Driven by a stainless M8 screw with 1.5 kN, this block slides 15.2 mm along a robot gripper and swings two finger levers at once; 3,000 a year, greased, in a dusty workplace. With the screw's axis as x = 0 and the block's middle as y = 0 along it, each lever ends in a round nose 9 mm across and 29.8 mm long, at y = 0, whose centre moves between 10.5 and 13 mm from the axis on its side. Two flat walls 30 mm apart enclose it, one with a groove 9.03 mm wide and 2.2 mm deep along the travel; side walls stand 17 mm from the axis, and fixed bosses below stop it 9.3 mm from its middle when the fingers are wide open.

The noses move in and out as the levers swing, so the block holds them in two open slots. Each slot is 9.03 mm wide, ends 5.5 mm from the axis, and leaves the nose 0.5 mm of room at its innermost point. That keeps 1.5 mm of metal beside the M8 thread.

Brass C360 runs well on stainless and mills quickly. The block is 28 mm wide and 18.6 mm high, which puts its lower face on the bosses at full opening. Fifteen turns of thread carry 1,500 / 228 = 6.6 MPa, low enough for long wear.

The lips over the slots are 4.8 mm thick. With 750 N at the outermost nose position they bend most in the slot's round end, 5 mm further in, where they are 5.25 mm thick: 750 × 5 × 6 / (29.8 × 5.25²) = 27 MPa, and even soft C360 yields only at about 120 MPa. At 29.84 mm thick, the block has 0.16 mm between the walls, which stop it turning with the screw. A rib 9 × 2 mm runs in the groove and keeps it central.

CAD program (FreeCAD, mm):

```python
"""Lead nut."""

import FreeCAD as App
import Part
from FreeCAD import Vector

MOUTH_HALF = 15
RUNNING_FIT = 0.03  # play of the levers' noses in the slots
NOSE_R = 4.5
NUT_HALF = 14
NUT_HIGH = 18.6
NUT_WAIST = 5.5
NUT_WIDE = 2 * MOUTH_HALF - 0.16
NUT_RIB = (9, 2)


def nose_slot(side):
    """Slot for a lever's nose, open at the nut's end."""
    r = NOSE_R + RUNNING_FIT / 2
    x = NUT_WAIST + NOSE_R
    x_out = 2 * NUT_HALF - x
    z = -NUT_WIDE / 2
    top_in = Vector(side * x, r, z)
    bottom_in = Vector(side * x, -r, z)
    top_out = Vector(side * x_out, r, z)
    bottom_out = Vector(side * x_out, -r, z)
    wire = Part.Wire([
        Part.Arc(top_in, Vector(side * (x - r), 0, z), bottom_in).toShape(),
        Part.LineSegment(bottom_in, bottom_out).toShape(),
        Part.LineSegment(bottom_out, top_out).toShape(),
        Part.LineSegment(top_out, top_in).toShape(),
    ])
    return Part.Face(wire).extrude(Vector(0, 0, NUT_WIDE))


nut = Part.makeBox(2 * NUT_HALF, NUT_HIGH, NUT_WIDE, Vector(-NUT_HALF, -NUT_HIGH / 2, -NUT_WIDE / 2))
nut = nut.makeFillet(0.5, [e for e in nut.Edges if e.BoundBox.ZLength > NUT_WIDE / 2])
for side in (1, -1):
    nut = nut.cut(nose_slot(side))

rib = Part.makeBox(NUT_RIB[0], NUT_HIGH, NUT_RIB[1], Vector(-NUT_RIB[0] / 2, -NUT_HIGH / 2, NUT_WIDE / 2))
nut = nut.fuse(rib).removeSplitter()
nut = nut.cut(Part.makeCylinder(8 / 2, NUT_HIGH, Vector(0, -NUT_HIGH / 2, 0), Vector(0, 1, 0)))

result = nut
Part.show(result)
```
